A tethered aircraft's power converter hangs below its frame, and the tether pulls on it. This part carries the converter and takes the pull's sideways share up to the frame.

x runs aft and y sideways from the aircraft's middle, z up from this part's underside, where the converter's lid lies.
- Standoffs from above, M3, too limber for side loads: (-7.5, ±66.25), (83.25, ±66.25).
- Converter screws, M3: the front two standoffs and (59.5, ±66.25).
- Connectors, M3: (74, ±28), (74, ±56).
- Standing on the lid: a 28 mm grommet at (42.75, 15); 6 mm washers at (1, ±66.25), (51, ±66.25).
- Frame's underside: z = 89; M3 at (-113.8, ±64.8), (-117, ±52).
- Tray ears pass at x -63 to -49, y ±(38 to 52), z 37 to 39.
- Payload: |y| < 40 stays free ahead of x = -100.
- Tether: 490 N, 30° off plumb any way, at (26, 0, -58.5).
- Outdoors; 300 a year.

The side pull is 490 x sin 30° = 245 N. The standoffs cannot take it, so deck and brace are one sheet: 2 mm of 5052-H32, which bends without cracking and is anodised.

The flat deck is 104 x 145 mm. From its front edge the sheet rises at 43° to the frame, where a second bend lays two feet flat. Openings leave two outer legs and two diagonals, each 12 mm wide. The tray's ears pass between leg and diagonal, and the payload's room lies between the feet.

A pull along the aircraft loads the slope with 245 / cos 43° = 335 N, shared by the four strips. A pull to the side loads each diagonal with about 305 N. A strip 139 mm long with both ends held buckles at about 1,100 N; real ends give a little, so a pull test must confirm it.

Holes of 30 and 7 mm clear grommet and washers, so the deck lies flat on the lid. The feet's holes are drilled after bending, in a jig, since bends are less exact than a laser.

The part in build123d (millimetres):

```python
"""Converter deck. Its underside lies on z = 0, and the feet of its stay under the bottom plate."""

import math
from collections import namedtuple
from build123d import *

MOTOR_XY = 318  # the rotors stand on the corners of a square
ARM_Z, ARM_ANGLE, ARM_LENGTH = 285, 49, 302  # tube axis; from the long axis; joint face to rotor
CORNERS = [(-1, -1), (1, -1), (1, 1), (-1, 1)]
CLEAR = {2.5: 2.9, 3: 3.4, 4: 4.5, 6: 6.6}
PLATE_T, FRAME_GAP = 2, 28
FRAME_LOW = ARM_Z - FRAME_GAP / 2
SHANK_X = (-23, -32.5, -42)
SHANK_SCREW_Y = 12
SOCKET_SCREW_X = 7.5
UPPER_POST = 50
LOWER_POST = 35
TRAY_Z = FRAME_LOW - 2 * PLATE_T - UPPER_POST
DECK_Z = TRAY_Z - LOWER_POST - PLATE_T
BAY_Y = 72.5
DECK_X = (-16, 88)
PLATE_CORNER = 4
STAY_ANGLE, STAY_BEND_R, STAY_W, STAY_SILL, STAY_CORNER, DIAGONAL_Y = 43, 2, 12, 9, 3, 56
FOOT_X, FOOT_Y, FOOT_CHAMFER, FOOT_BOLT = -124, 45, (9, 8), (-117, 52)  # the payload hangs between the stay's two feet
CASE_SIZE = (78, 145, 42.5)
CASE_R = 5.5
CASE_FRONT_WALL = 5
CASE_WALL = 3.5
LID_T = 2
LID_SCREW_X = 25
LOCK_WASHER = (6, 3.2, 0.4)
OUTLET_PADS, OUTLET_HOLE = [(20.5, 15), (11.5, 15)], 24  # plus and minus, between two modules; the hole lets an XT90 plug through
XT90_X = 74
XT90_Y = 42
XT90_HOLES = 28


def sin(degrees):
    return math.sin(math.radians(degrees))


def cos(degrees):
    return math.cos(math.radians(degrees))


def quad(x, y):
    return [(sx * x, sy * y) for sx, sy in CORNERS]


def from_root(out, inward, sx=1, sy=1):
    """x and y of a place so far out along an arm from its joint face, and so far toward the waist."""
    along = out - ARM_LENGTH
    return (sx * (MOTOR_XY + along * cos(ARM_ANGLE) - inward * sin(ARM_ANGLE)),
            sy * (MOTOR_XY + along * sin(ARM_ANGLE) + inward * cos(ARM_ANGLE)))


POST_Y = from_root(SHANK_X[-1], SHANK_SCREW_Y)[1]
POSTS = [(x, side * POST_Y) for x in (-SOCKET_SCREW_X, from_root(SHANK_X[-1], SHANK_SCREW_Y)[0]) for side in (-1, 1)]
CASE_SCREW_X = CASE_SIZE[0] / 2 - CASE_R
CASE = Pos(CASE_SCREW_X - SOCKET_SCREW_X, 0, DECK_Z - LID_T - CASE_SIZE[2])
CASE_SCREWS = [(x + CASE.position.X, y) for x, y in quad(CASE_SCREW_X, POST_Y)]
ROOM_X = (CASE_FRONT_WALL - CASE_WALL) / 2  # the middle of the converter's room
ROOT_SCREWS = [[from_root(x, side * SHANK_SCREW_Y, *corner) for corner in CORNERS for side in (-1, 1)] for x in SHANK_X]
STAY_SCREWS, STAY_BOLTS = [ROOT_SCREWS[0][0], ROOT_SCREWS[0][6]], [(FOOT_BOLT[0], side * FOOT_BOLT[1]) for side in (-1, 1)]  # each foot shares a screw with a root
LID_SCREWS, OUTLET_AT = quad(LID_SCREW_X, POST_Y), (ROOM_X + (OUTLET_PADS[0][0] + OUTLET_PADS[1][0]) / 2, OUTLET_PADS[0][1])
XT90_SCREWS = [(XT90_X, y + side * XT90_HOLES / 2) for y in (-XT90_Y, XT90_Y) for side in (-1, 1)]
Drilling = namedtuple("Drilling", "at along d depth tap tap_depth ream", defaults=(0, 0, False))


def drill(holes):
    add([Solid.make_cylinder(d / 2, depth, Plane(hole.at, z_dir=hole.along))
         for hole in holes for d, depth in ((hole.d, hole.depth), (hole.tap, hole.tap_depth)) if d], mode=Mode.SUBTRACT)


def mirrored(half):
    return [*half, *[(x, -y) for x, y in half[::-1]]]


CASE_NUTS = CASE_SCREWS[1:3]  # the front screws go into the standoffs
DECK_RELIEFS = [(OUTLET_AT, OUTLET_HOLE + 6), *[(at, LOCK_WASHER[0] + 1) for at in LID_SCREWS]]
DECK_HOLES = [*[(at, CLEAR[3]) for at in POSTS + CASE_NUTS + XT90_SCREWS], *[((CASE.position.X + x, y), d) for (x, y), d in DECK_RELIEFS]]
STAY_RISE = FRAME_LOW - 2 * PLATE_T - DECK_Z
STAY_LENGTH = STAY_RISE / sin(STAY_ANGLE)
STAY_TOP_X = DECK_X[0] - STAY_LENGTH * cos(STAY_ANGLE)
STAY_PLANE = Plane((DECK_X[0], 0, PLATE_T / 2), x_dir=(cos(STAY_ANGLE), 0, -sin(STAY_ANGLE)), z_dir=(sin(STAY_ANGLE), 0, cos(STAY_ANGLE)))  # its x runs down the stay
FOOT_DRILLING = [Drilling((*at, STAY_RISE + PLATE_T), (0, 0, -1), CLEAR[3], PLATE_T) for at in STAY_SCREWS + STAY_BOLTS]

middle, spread, leg_y = PLATE_T / 2, DIAGONAL_Y / STAY_LENGTH, BAY_Y - STAY_W
half = STAY_W / 2 * math.hypot(1, spread)  # of a diagonal, along y
with BuildPart() as deck:
    with BuildSketch(Plane.XZ):
        with BuildLine():
            FilletPolyline((DECK_X[1], middle), (DECK_X[0], middle), (STAY_TOP_X, STAY_RISE + middle), (FOOT_X, STAY_RISE + middle), radius=STAY_BEND_R + middle)
        trace(line_width=PLATE_T)
    extrude(amount=BAY_Y, both=True)
    with BuildSketch() as plan:  # the feet keep inside the bottom plate's edge
        foot = [(FOOT_X + FOOT_CHAMFER[0], BAY_Y), (FOOT_X, BAY_Y - FOOT_CHAMFER[1]), (FOOT_X, FOOT_Y), (STAY_TOP_X, FOOT_Y)]
        Polygon(*mirrored([(DECK_X[1], BAY_Y), *foot]), align=None)
        fillet(plan.vertices(), PLATE_CORNER)
    extrude(amount=STAY_RISE + PLATE_T, mode=Mode.INTERSECT)
    with BuildSketch(STAY_PLANE) as openings:
        Polygon((-half / spread, 0), *mirrored([(-(FOOT_Y + half) / spread, FOOT_Y), (-2 * STAY_LENGTH, FOOT_Y)]), align=None)
        for side in (-1, 1):
            window = [(-STAY_SILL, half + STAY_SILL * spread), (-STAY_SILL, leg_y), ((half - leg_y) / spread, leg_y)]
            Polygon(*[(x, side * y) for x, y in window[::side]], align=None)
        fillet(openings.vertices(), STAY_CORNER)
    extrude(amount=STAY_W, both=True, mode=Mode.SUBTRACT)
    drill([*[Drilling((*at, 0), (0, 0, 1), d, PLATE_T) for at, d in DECK_HOLES], *FOOT_DRILLING])

result = deck.part
```
